This cover closes the outboard side of a cart's hub motor and carries the rim on a bearing. Datum: the wheel's middle plane at z = 0, outboard positive.

- Rim: face at z = 19, centring bore 108 mm from z = 15 to 19, six M3 threads evenly spaced on R61.5. The tyre begins at R69.2 and ends at z = 22.
- Bearing 15 × 28 × 7, from z = 17.3 to 24.3; its outer ring turns with the cover.
- Standing coils: R32 to R47.5, up to z = 17.5.
- An encoder of 14.5 mm on the axle reaches z = 30.5.
- A sensor cap, R34.75, seats at z = 26, with three M3 screws on R29.
- Beyond z = 24, stay within R63: the wheel rises under other parts.
- Load: 204 N across the bearing standing, up to 800 N when the wheel slides sideways. The motor sheds up to 82 W.
- Indoors, knocks and grit. 80 a year.

Bearing seat and centring edge must run true to each other, so both are turned in one set-up from 6061-T6 bar. The metal also carries the coils' heat outward.

The spigot is 107.9 mm in the 108 mm rim. The seat is 27.99 mm, tight on the turning ring when cold, and ends in a 1.7 mm lip whose 24 mm opening passes the encoder. Warmth loosens it: aluminium outgrows steel by 11.6 millionths per kelvin, so a grip of at most 0.012 mm on 28 mm is gone at 37 K over the room. Both covers, about 0.04 m² at 15 W/m²K, shed only 22 W at that warmth, so at 82 W the hub runs hotter, and with the tight seat alone the ring would creep and wear it. The ring is therefore pressed in with bearing retaining compound rated for 150 °C. The motor's driver cuts the current when the windings reach that heat, and the cover stays cooler than they do. Seat and ring are degreased first, and the compound is kept out of the bearing. The flange is R69 and flush with the tyre at z = 22, with the screw heads sunk 1 mm.

Outside, a raised ring runs from R35 to R56.5, inside the R63 limit, and leaves a recess for the cap. Six pockets, milled 14.5 mm deep from behind, lighten the ring to a 3.5 mm top with 5 mm ribs between them. A further groove, 3 mm deep, keeps the inner face 2.5 mm off the coils. Three M3 threads take the cap. The cover is painted black, with its seats masked.

CAD program (FreeCAD, mm):

```python
"""Outer cover."""

import math
import FreeCAD as App
import Part
from FreeCAD import Vector

CLEAR = {3: 3.4, 4: 4.5, 5: 5.5, 6: 6.6, 8: 9}
LEAD = 0.5  # lead-in chamfer
TYRE_HALF = 22
RIM_HALF = 19
RIM_STEP_R = 54
HUB_R, HUB_SCREW_R, HUB_SCREWS, DOME_R, DOME_TOP = 69, 61.5, 6, 56.5, 35
RECESS_R, RECESS_Z, OUTER_FACE_Z, HUB_SPOT, HUB_SPOT_DEEP = 35, 26, 17, 6.5, 1
SPIGOT_PLAY = 0.05
BEARING_LIP = 2
RIB, POCKET_CORNER = 5, 4.5
OUTER_POCKET = (38.5, 51.5, 14.5)
COIL_ROOM = (24, 49.5, 3)
CAP_SCREW_R = 29
OUTER_BEARING = (15, 28, 7)
END_FLOAT = 0.3
OUTER_FLOOR = OUTER_FACE_Z + OUTER_BEARING[2] + END_FLOAT
RACE_FIT = 0.012  # on the diameter; tight only when cold, so the ring is pressed in with bearing retaining compound

Z_AXIS = Vector(0, 0, 1)


def polar(r, angle):
    return r * math.cos(math.radians(angle)), r * math.sin(math.radians(angle))


def rims(shape, places):
    """The circular edges around the Z axis at the given (radius, height) places."""
    return [e for e in shape.Edges if isinstance(e.Curve, Part.Circle)
            and any(abs(e.Curve.Radius - r) < 1e-4 and abs(e.Curve.Center.z - z) < 1e-4 for r, z in places)]


HUB_SCREW_PLACES = [polar(HUB_SCREW_R, 360 / HUB_SCREWS * k) for k in range(HUB_SCREWS)]
CAP_SCREW_PLACES = [polar(CAP_SCREW_R, 120 * k) for k in range(3)]


def rib_pocket(inner, outer, depth):
    """One of the pockets between a cover's ribs, on +x."""
    # the side walls run parallel to the ribs' centre lines, half a rib away
    inner_angle, outer_angle = (180 / HUB_SCREWS - math.degrees(math.asin(RIB / 2 / r)) for r in (inner, outer))
    a, b = Vector(*polar(outer, -outer_angle)), Vector(*polar(outer, outer_angle))
    c, d = Vector(*polar(inner, inner_angle)), Vector(*polar(inner, -inner_angle))
    wire = Part.Wire([
        Part.Arc(a, Vector(outer, 0, 0), b).toShape(),
        Part.LineSegment(b, c).toShape(),
        Part.Arc(c, Vector(inner, 0, 0), d).toShape(),
        Part.LineSegment(d, a).toShape(),
    ])
    pocket = Part.Face(wire).extrude(Vector(0, 0, depth))
    return pocket.makeFillet(POCKET_CORNER, [e for e in pocket.Edges if e.BoundBox.ZLength > depth / 2])


seat, floor, spigot = (OUTER_BEARING[1] - RACE_FIT) / 2, OUTER_FLOOR, RIM_STEP_R - SPIGOT_PLAY
profile = [(seat - BEARING_LIP, RECESS_Z), (RECESS_R, RECESS_Z), (RECESS_R, DOME_TOP), (DOME_R, DOME_TOP),
           (DOME_R, TYRE_HALF), (HUB_R, TYRE_HALF), (HUB_R, RIM_HALF), (spigot, RIM_HALF),
           (spigot, OUTER_FACE_Z), (seat, OUTER_FACE_Z), (seat, floor), (seat - BEARING_LIP, floor)]
points = [Vector(x, 0, z) for x, z in profile]
cover = Part.Face(Part.makePolygon(points + points[:1])).revolve(Vector(0, 0, 0), Z_AXIS, 360)
cover = cover.makeChamfer(LEAD, rims(cover, [(HUB_R, TYRE_HALF), (spigot, OUTER_FACE_Z), (seat, OUTER_FACE_Z)]))
for radius, place in ((1.5, (RECESS_R, DOME_TOP)), (3.5, (DOME_R, DOME_TOP)), (1, (DOME_R, TYRE_HALF))):
    cover = cover.makeFillet(radius, rims(cover, [place]))

cutters = []
for k in range(HUB_SCREWS):
    pocket = rib_pocket(*OUTER_POCKET)
    pocket.rotate(Vector(0, 0, 0), Z_AXIS, (k + 0.5) * 360 / HUB_SCREWS)
    pocket.translate(Vector(0, 0, OUTER_FACE_Z))
    cutters.append(pocket)

base = Vector(0, 0, OUTER_FACE_Z)
coil_room = Part.makeCylinder(COIL_ROOM[1], COIL_ROOM[2], base).cut(Part.makeCylinder(COIL_ROOM[0], COIL_ROOM[2], base))
coil_room.rotate(Vector(0, 0, 0), Z_AXIS, 180 / HUB_SCREWS)  # puts the seam in a pocket, not on a rib
cutters.append(coil_room)

for x, y in HUB_SCREW_PLACES:
    cutters.append(Part.makeCylinder(CLEAR[3] / 2, TYRE_HALF - OUTER_FACE_Z, Vector(x, y, OUTER_FACE_Z)))
    cutters.append(Part.makeCylinder(HUB_SPOT / 2, 2 * HUB_SPOT_DEEP, Vector(x, y, TYRE_HALF - HUB_SPOT_DEEP)))
for x, y in CAP_SCREW_PLACES:
    cutters.append(Part.makeCylinder(3 / 2, DOME_TOP - OUTER_FACE_Z, Vector(x, y, OUTER_FACE_Z)))

for cutter in cutters:
    cover = cover.cut(cutter)

result = cover.removeSplitter()
Part.show(result)
```
